- Carries all electronics of a sealed tubular housing, and slides in and out of it lengthwise as one drawer.
- Datum: the housing's axis and the inner face of its fore cap.
- Three guide rings hold it, 8, 1,050 and 1,845 mm from the cap. Each has a flat 30 mm below the axis with two M4 threads, 9 mm either side of the middle. Above the flat, a round window of 124 mm is free.
- Load, up to 3 kg: four boards of 160 × 80 mm, a compass, a modem and a power converter.
- A plug 66 mm wide stands on the rear end; its face lies 1,885 mm from the cap. Two M3 screws hold its feet, 80 mm apart and 9 mm ahead of the face.
- The boards stand on pressed-in M3 standoffs (4.2 mm holes), 148 mm apart lengthwise and 68 mm across. Two M3 screws at opposite corners, threaded into the part, hold each module: 74 mm apart lengthwise and 31 mm across for the compass, 114 and 56 mm for the modem, 131 and 47 mm for the converter.
- Two leak probes with M5 threads hang through the part on its middle line, 110 and 1,815 mm from the cap. A pressed-in M4 earth stud stands 1,745 mm from the cap, 18 mm to port.
- Cable looms need a tied path along both sides, power apart from signals.
- Dry inside. Heat leaves through the fore ring.

One bent channel does it all: a floor for the boards, and two lips that stiffen it and carry the looms. It is 3.04 mm aluminium, light to draw out, and it spreads the heat.

The fore ring cools only what stands near it. From the converter the heat has 1.63 m to go through a section of 480 mm²: about 25 K for each watt, or 250 K at a loss of 10 W. So the need that heat leaves through the fore ring is missed for the converter, and for the modem beside it. To meet it, both must move ahead of the boards, with their holes and looms: over 0.22 m their 14 W drop about 47 K, less what the air takes.

The drawing still has both behind the boards, with their holes and looms. As drawn, that heat leaves through the air to the housing's wall instead. The nearest 500 mm of channel has 0.16 m² of surface, and takes the modem's 4 W too; at 2 W/(m²·K) the converter's seat runs about 44 K above the wall, which such converters stand.

Between the first two rings the span is 1,042 mm. A flat sheet would sag about 20 mm there under load and its own weight; with lips 28 mm high the sag is about 0.2 mm.

The width is 112 mm. The bends' outer radius of 6.2 mm lets the corners pass the 124 mm window with 0.6 mm to spare. Beside an 80 mm board 13 mm stays free on each side, one for power and one for signals. Fourteen pairs of 6.5 mm holes, 130 mm apart, take the cable ties.

The channel starts 0.5 mm behind the cap and runs 1,884.5 mm back, to the plug's face. All holes in the floor, for rings, standoffs, modules, plug, earth stud and leak probes, are cut with the blank. The eight 3 mm holes for modules and plug and the two 5 mm holes for the probes are threads, drawn at full size: they are cut at 2.5 and 4.2 mm, and tapped M3 and M5.

Hands draw the channel out and cables are tied along its lips; sharp cut edges would hurt both. So these edges are broken by 0.3 mm, those of the tie holes too. The drawing still has the lips' four end corners sharp across the sheet's thickness: break these by 0.3 mm as well, with a file. The threads are broken at the size they are cut, before tapping, so the drawing at full size doesn't show it. Only the holes for the pressed-in standoffs and earth stud stay sharp, as these need the full edge to grip.

The part in build123d (millimetres):

```python
"""Chassis.

The origin is the middle of the floor's underside at its fore end: 30 mm below the housing's axis and 0.5 mm behind the cap.
x points to port, y aft and z up. The lengthwise places among the constants count from a point 510 mm ahead of the cap's inner face.
"""

import cmath
import math
from build123d import *

SIDES = (-1, 1)  # starboard, port
X = Vector(1, 0, 0)
FROM_BELOW = (Align.CENTER, Align.CENTER, Align.MIN)
HEAVY = 15.88
CLEAR = {3: 3.4, 4: 4.5, 5: 5.5, 6: 6.6, 8: 9.0, 10: 11.0, 12: 13.5}
TUBE_FRONT = 470
CAP_SPIGOT = 40
CHASSIS_W, CHASSIS_T, CHASSIS_LIP, CHASSIS_FRONT, CHASSIS_REAR, CHASSIS_SCREW_X = 112, 3.04, 28, TUBE_FRONT + CAP_SPIGOT + 0.5, 2395, 9
RING_Y = (TUBE_FRONT + CAP_SPIGOT + HEAVY / 2, 1560, 2355)
PROBE_Y = {-1: 620, 1: 2325}
CHASSIS_PATH = [(s * (CHASSIS_W - CHASSIS_T) / 2, z, r) for s, z, r in
                ((-1, CHASSIS_LIP, 0), (-1, CHASSIS_T / 2, 3.2 + CHASSIS_T / 2), (1, CHASSIS_T / 2, 3.2 + CHASSIS_T / 2), (1, CHASSIS_LIP, 0))]
DOCK_L = 18
DOCK_FOOT_X = 40
LOOM_PITCH, LOOM_HOLE, LOOM_HOLE_Z = 130, 6.5, 20
LOOM_TIES = [600 + k * LOOM_PITCH for k in range(14)]
STANDOFF_D = 4.2
BOARD_HOLES = [(x, y) for x in (-74, 74) for y in (-34, 34)]
BOARD_Y = {"Receiver board": 740, "Transmitter board": 990, "Control board": 1380, "Supply board": 1730}
UNITS = {"Compass": (1180, 60, 45, 24), "Telemetry modem": (1940, 100, 70, 28), "Power converter": (2150, 117, 61, 26)}  # y, long, wide, high
UNIT_EAR = 14
EARTH_AT = (18, 2255)
EDGE_BREAK = 0.3  # on the cut edges, which hands and cables touch


def stations(path, closed=False):
    """For each corner (u, v, radius) of a path: the points where its arc starts, is half done and ends, each with the normal to the left."""
    points, found = [complex(*p[:2]) for p in path], []
    for k, point in enumerate(points):
        before, after = point - points[k - 1], points[(k + 1) % len(points)] - point
        before = after if k == 0 and not closed else before
        before /= abs(before)
        radius = path[k][2] if len(path[k]) > 2 else 0
        if not radius:
            found.append([(point, before * 1j)])
            continue
        turn = cmath.phase(after / before)
        inward = math.copysign(radius, turn)
        centre = point - before * radius * math.tan(abs(turn) / 2) + inward * before * 1j
        normals = [before * 1j * cmath.rect(1, turn * share) for share in (0, 0.5, 1)]
        found.append([(centre - inward * normal, normal) for normal in normals])
    return found


def trace(path, offset=0.0, closed=False):
    """The lines and arcs of a path, shifted to its left by offset."""
    corners = [[Vector((p + offset * n).real, (p + offset * n).imag) for p, n in corner] for corner in stations(path, closed)]
    edges = []
    for k, corner in enumerate(corners):
        if (k or closed) and (corner[0] - corners[k - 1][-1]).length > 1e-6:
            edges.append(Edge.make_line(corners[k - 1][-1], corner[0]))
        if len(corner) == 3:
            edges.append(Edge.make_three_point_arc(*corner))
    return edges


def upward(edges):
    face = Face(Wire(edges))
    return face if face.normal_at().Z > 0 else -face


def both_sides(half):
    return [*half, *[(-p[0], *p[1:]) for p in reversed(half)]]


def strip(path, thickness):
    """The section of a sheet that is bent along this middle line."""
    left, right = trace(path, thickness / 2), trace(path, -thickness / 2)
    return upward([*left, Edge.make_line(left[-1] @ 1, right[-1] @ 1), *right, Edge.make_line(left[0] @ 0, right[0] @ 0)])


def facing(at, way):
    return Plane(Vector(at), z_dir=Vector(way)).location


def drill(at, along, diameter, depth):
    with Locations(facing(at, along)):
        Cylinder(diameter / 2, depth, align=FROM_BELOW, mode=Mode.SUBTRACT)


def mouths(piece, diameter):
    return piece.edges().filter_by(GeomType.CIRCLE).filter_by(lambda edge: math.isclose(2 * edge.radius, diameter, abs_tol=0.001))


def break_edges(sheet, thickness):
    """Chamfers both sides of a sheet's cut rims."""
    def across(edge):
        return edge.geom_type == GeomType.LINE and math.isclose(edge.length, thickness, abs_tol=0.001)

    rims = sheet.faces().filter_by(lambda face: len(face.edges().filter_by(across)) == 2)
    chamfer([edge for edge in rims.edges() if not across(edge)], EDGE_BREAK)


def standoff_places():
    return [(across, y + along) for y in BOARD_Y.values() for along, across in BOARD_HOLES]


def unit_screws(name):
    y, long, wide, _ = UNITS[name]
    return [(s * (wide / 2 - 7), y + s * (long + UNIT_EAR) / 2) for s in SIDES]


DOCK_FEET = both_sides([(DOCK_FOOT_X, CHASSIS_REAR - DOCK_L / 2)])

with BuildPart() as chassis:
    with BuildSketch(Plane.XZ):
        add(strip(CHASSIS_PATH, CHASSIS_T))
    extrude(amount=CHASSIS_FRONT - CHASSIS_REAR)
    break_edges(chassis, CHASSIS_T)
    with BuildSketch(Plane((0, -CHASSIS_FRONT, 0))):
        with Locations(*standoff_places()):
            Circle(STANDOFF_D / 2)
        with Locations(*[(s * CHASSIS_SCREW_X, y) for s in SIDES for y in RING_Y]):
            Circle(CLEAR[4] / 2)
        with Locations(*[at for name in UNITS for at in unit_screws(name)], *DOCK_FEET):
            Circle(3 / 2)
        with Locations(EARTH_AT):
            Circle(4 / 2)
        with Locations(*[(0, y) for y in PROBE_Y.values()]):
            Circle(5 / 2)
    extrude(amount=CHASSIS_T, mode=Mode.SUBTRACT)
    for y in LOOM_TIES:
        drill((CHASSIS_W / 2, y - CHASSIS_FRONT, LOOM_HOLE_Z), -X, LOOM_HOLE, CHASSIS_W)
    for diameter in (LOOM_HOLE, CLEAR[4]):  # the press-fit holes stay sharp, and threads are broken before tapping
        chamfer(mouths(chassis, diameter), EDGE_BREAK)

result = chassis.part
```
